Beginners will fly this indoor quadcopter into walls, and something must meet a flat wall before the propeller does. Heights are from the top of the motor's rubber mount.

- The motor is a smooth can 7.0 mm in diameter, its flat front face at 6.5 mm. A 2 mm nose and the 1 mm shaft stand out of that face.
- The propeller sweeps 54.6 mm in diameter, its blades between 8.7 and 12 mm; their underside rises to 10 mm at the tips. Its hub starts at 7.3 mm and is 3.4 mm across there.
- The part must cover the craft's outer quarter circle even when fitted 20° out of true.
- It mounts on the can alone, goes on from above by hand, and comes off when a motor is changed.
- Bumps come at walking pace, with a craft of 46 g.
- Every gram shortens the flight.
- 10,000 a year.

Only the outer quarter needs cover, so this is an arc and not a ring: 142° of rim leaves 26° of error each way. At 10,000 a year it is injection moulded, in PA6, which is tough enough for repeated bumps.

The rim's inner face is at 31.1 mm radius, 3.8 mm outside the blade tips. It is 1.5 mm thick, with a bumper 0.7 mm thicker and a raised crest. Two spokes, about 2.4 mm deep and 2 to 2.7 mm wide over most of their length, climb outward and stay more than 2 mm below the blades. They sweep anticlockwise.

The collar has a 7.2 mm bore with three crush ribs on a 6.75 mm circle, so they are 0.25 mm tight on the can while the wall itself clears it by 0.1 mm. The ribs stand about 30° from the weld lines between the spokes. A 0.6 mm lip stops on the can's face and sets the height. Its 5 mm opening clears the nose and the hub. The collar's outside has 1° of draft.

CAD program (build123d, mm):

```python
"""Guard A. Spokes swept anticlockwise."""

import math
from build123d import *

BOARD_T = 1.2
BOARD_Z = 18  # underside above the floor
DECK_Z = BOARD_Z + BOARD_T
GROMMET_UP = 2.6
LEAD_IN = 0.3
CAN_D = 7
MOTOR_Z = 28.3  # the can's front face above the floor
GUARD_Z = DECK_Z + GROMMET_UP
COLLAR_D, COLLAR_BORE, DRAFT = 9, CAN_D + 0.2, 1
LIP_Z, LIP_T, LIP_BORE, LIP_DISH = MOTOR_Z - GUARD_Z, 0.6, 5, 0.3  # the lip stops on the can's face
COLLAR_H = LIP_Z + LIP_T + LIP_DISH
RIBS, RIB_D, RIB_GRIP = 3, 0.8, 0.25  # crush ribs, tight on the can by the grip across
RIB_AT = 75  # off the two lines where the spokes' melts meet in the collar
RIM_R, RIM_T, RIM_Z, RIM_H, RIM_LAND = 31.1, 1.5, 7.7, 3.2, 0.7
RIM_KEEL, RIM_KEEL_IN = 1.4, 0.5
RIM_FROM, RIM_TO = -72, 70
BUMPER_AT, BUMPER_T, BUMPER_SPAN = -8, 0.7, (14.5, 11.5)  # half angles at its foot and its face
CREST_H, CREST_SPAN = 2.2, (10, 6)
SPOKE_ANGLES, SPOKE_BEND_R = (-46, 46), 56
SPOKE_Z, SPOKE_RISE, SPOKE_LAND, KEEL_LEAN = 2.9, 0.17, 0.5, 0.4
SPOKE = [  # radius, greatest width, width on top, shift toward the hollow side, height above and depth below the widest line
    (3.9, 4, 3, 0.5, 1.2, 0.9), (5.5, 3.2, 2.1, 0.25, 1.2, 1), (8, 2.7, 1.6, 0.05, 1.3, 1.1), (13, 2.4, 1.3, 0, 1.3, 1.1), (19, 2.2, 1.2, 0, 1.3, 1.1), (24, 2, 1.2, 0, 1.2, 1),
    (27, 2, 1.2, 0, 1.1, 1), (28.8, 2.1, 1.4, 0, 1.1, 0.9), (30.2, 3, 2, 0, 1.1, 0.8), (31.7, 5.6, 4, 0, 1.1, 0.7)]
KNUCKLE_R, KNUCKLE_SPAN, KNUCKLE_H, KNUCKLE_TOP = 29.4, 3.6, 1.1, 0.8


def polar(r, angle, z=0):
    return Vector(r * math.cos(math.radians(angle)), r * math.sin(math.radians(angle)), z)


def radial(angle):
    """The upright plane through the axis: x is the radius, y the height."""
    return Plane((0, 0, 0), x_dir=polar(1, angle), z_dir=polar(1, angle - 90))


def crush_rib(d, length):
    """A round rib for a bore's wall, tapered at the end that the can meets first."""
    with BuildPart() as rib:
        with BuildSketch(Plane.XZ):
            Polygon((0, 0), (d / 10, 0), (d / 2, 1.5 * d), (d / 2, length), (0, length), align=None)
        revolve(axis=Axis.Z)
    return rib.part


def spoke_floor(r):
    return SPOKE_Z + SPOKE_RISE * (r - COLLAR_D / 2)


def spoke_sweep(r):
    """Degrees by which the spoke's arc has left its starting line at radius r."""
    return math.degrees(math.asin(r / (2 * SPOKE_BEND_R)))


def spoke_section(r, width, above, shift, height, keel):
    angle, z = spoke_sweep(r) - spoke_sweep(RIM_R), spoke_floor(r)
    half = [(width / 2 - KEEL_LEAN * keel, z - keel), (width / 2, z), (width / 2, z + SPOKE_LAND), (above / 2, z + height)]
    corners = [polar(r, angle, h) + polar(y + shift, angle + 90) for y, h in half + [(-y, h) for y, h in half[::-1]]]
    return Face(Wire.make_polygon(corners))


def rim_section(angle, bulge=0, rise=0):
    """Flat inside, rounded outside."""
    lean, top, widest = 0.1 + 0.15 * rise, RIM_Z + RIM_H + rise, (RIM_R + RIM_T + bulge, RIM_Z + RIM_H / 2)
    foot, crown = (RIM_R + RIM_KEEL_IN + RIM_LAND + bulge, RIM_Z - RIM_KEEL), (RIM_R + lean + RIM_LAND + bulge * (rise == 0), top)
    with BuildSketch(radial(angle)) as section:
        with BuildLine():
            Polyline(foot, (RIM_R + RIM_KEEL_IN, RIM_Z - RIM_KEEL), (RIM_R, RIM_Z), (RIM_R + lean, top), crown)
            TangentArc(widest, crown, tangent=(0, 1))
            TangentArc(widest, foot, tangent=(0, -1))
        make_face()
    return section.sketch.face()


steps = [(BUMPER_SPAN[0], 0, 0), (BUMPER_SPAN[1], BUMPER_T, 0), (CREST_SPAN[0], BUMPER_T, 0), (CREST_SPAN[1], BUMPER_T, CREST_H)]
stations = [(RIM_FROM, 0, 0), *[(BUMPER_AT - a, *s) for a, *s in steps], *[(BUMPER_AT + a, *s) for a, *s in steps[::-1]], (RIM_TO, 0, 0)]
rim_faces, spoke_faces = [rim_section(*s) for s in stations], [spoke_section(*row) for row in SPOKE]
waist, slope, back, bore = spoke_floor(COLLAR_D / 2) + SPOKE_LAND / 2, math.tan(math.radians(DRAFT)), RIM_R + KNUCKLE_TOP / 2, COLLAR_BORE / 2
with BuildPart() as spoke:
    loft(spoke_faces)
    with BuildSketch(radial(-KNUCKLE_SPAN / 2)):  # the knuckle that climbs to the rim
        Polygon((KNUCKLE_R, spoke_floor(KNUCKLE_R) + 0.2), (back, RIM_Z + 0.2), (back, RIM_Z + RIM_H - 0.2), (back - KNUCKLE_TOP, RIM_Z + RIM_H - 0.4),
                (KNUCKLE_R, spoke_floor(KNUCKLE_R) + KNUCKLE_H), align=None)
    revolve(axis=Axis.Z, revolution_arc=KNUCKLE_SPAN)
rib = crush_rib(RIB_D, LIP_Z - LEAD_IN)
with BuildPart() as guard:
    for a, b, start, end in zip(stations, stations[1:], rim_faces, rim_faces[1:]):
        if a[1:] == b[1:]:
            revolve(start, Axis.Z, b[0] - a[0])
        else:
            loft([start, end], ruled=True)
    with Locations(*[Rot(0, 0, angle) for angle in SPOKE_ANGLES]):
        add(spoke.part)
    with BuildSketch(Plane.XZ) as collar:
        Polygon((bore + LEAD_IN, 0), (COLLAR_D / 2 - slope * waist, 0), (COLLAR_D / 2, waist), (COLLAR_D / 2 - slope * (COLLAR_H - waist), COLLAR_H), (bore - LIP_DISH, COLLAR_H),
                (bore - 2 * LIP_DISH, LIP_Z + LIP_T), (LIP_BORE / 2, LIP_Z + LIP_T), (LIP_BORE / 2, LIP_Z), (bore, LIP_Z), (bore, LEAD_IN), align=None)
        fillet(collar.vertices().group_by(Axis.Y)[-1].sort_by(Axis.X)[-1], 0.25)
    revolve(axis=Axis.Z)
    with Locations((0, 0, LEAD_IN)), PolarLocations((CAN_D - RIB_GRIP + RIB_D) / 2, RIBS, RIB_AT):
        add(rib)

result = guard.part
```
